The battery of a small boat lies on a thin aluminium tray. Keep it in place and off the metal. Five a year.

Datum: the battery's middle on the tray's top. The battery is 76 mm along x, 180 mm along y and 34 mm tall, and weighs 0.98 kg. Two straps, 20 mm wide and 1.2 mm thick, go round battery and tray together at y = ±50; they pass through the tray at x = ±38.6. The tray has M3 threads at (47, -22) and (-47, 22).

Neighbours leave room from x = -60 to 48, and on to x = 75 between y = -34 and 56. Along y there is room for ±94 mm.

The boat may tilt by 45° when it is carried, so the battery pushes sideways with 7 N. The hull is closed and mostly dry. The battery must lift out once the straps are open.

The straps hold the battery down, so this piece only has to stop it sliding. A shallow pan does that: a 2 mm floor keeps the pack off the metal, and a rim 8 mm high overall stands 6 mm up its sides. With 0.3 mm of play all round, the battery drops in and lifts out freely.

It is a flat piece with no overhangs, so it prints as it lies, in PETG, without supports.

The straps run close against the battery, just where the rim stands. So four slots, 1.8 x 22 mm, pass through floor and rim on the inside. The 3.5 mm rim keeps 2.3 mm beside them and stays in one piece.

Two ears, 12 mm square and 3 mm thick, reach the tray's threads on opposite sides. Their screw heads lie outside the rim, so the pan can be screwed down or freed with the battery in it.

CAD program (CadQuery, mm):

```python
"""Battery cradle. A shallow pan that keeps the battery off the metal and from sliding; the straps pass inside its rim."""

import cadquery as cq

BOTH = (-1, 1)
M3_CLEAR = 3.4
BATTERY, BELT_Y, BELT_W, BELT_T = (76, 180, 34), 50, 20, 1.2
CRADLE_PLAY, CRADLE_WALL, CRADLE_FLOOR, CRADLE_H, CRADLE_EAR = 0.3, 3.5, 2, 8, (47, -22)
EAR_T = 3


def grid(x_pitch, y_pitch):
    return [(sx * x_pitch / 2, sy * y_pitch / 2) for sx in BOTH for sy in BOTH]


CRADLE_SCREWS = [(s * CRADLE_EAR[0], s * CRADLE_EAR[1]) for s in BOTH]
BELT_SLOTS = grid(BATTERY[0] + BELT_T, 2 * BELT_Y)

room = [size + 2 * CRADLE_PLAY for size in BATTERY[:2]]

ears = (
    cq.Workplane("XY")
    .pushPoints(CRADLE_SCREWS)
    .rect(12, 12)
    .extrude(EAR_T)
    .edges("|Z")
    .fillet(3)
)
pocket = (
    cq.Workplane("XY", origin=(0, 0, CRADLE_FLOOR))
    .rect(*room)
    .extrude(CRADLE_H)
    .edges("|Z")
    .fillet(4)
)
cradle = (
    cq.Workplane("XY")
    .rect(room[0] + 2 * CRADLE_WALL, room[1] + 2 * CRADLE_WALL)
    .extrude(CRADLE_H)
    .edges("|Z")
    .fillet(4 + CRADLE_WALL)
    .union(ears)
    .cut(pocket)
    .pushPoints(CRADLE_SCREWS)
    .circle(M3_CLEAR / 2)
    .cutThruAll()
    .pushPoints(BELT_SLOTS)
    .rect(BELT_T + 2 * CRADLE_PLAY, BELT_W + 2)
    .cutThruAll()
)

result = cradle
```
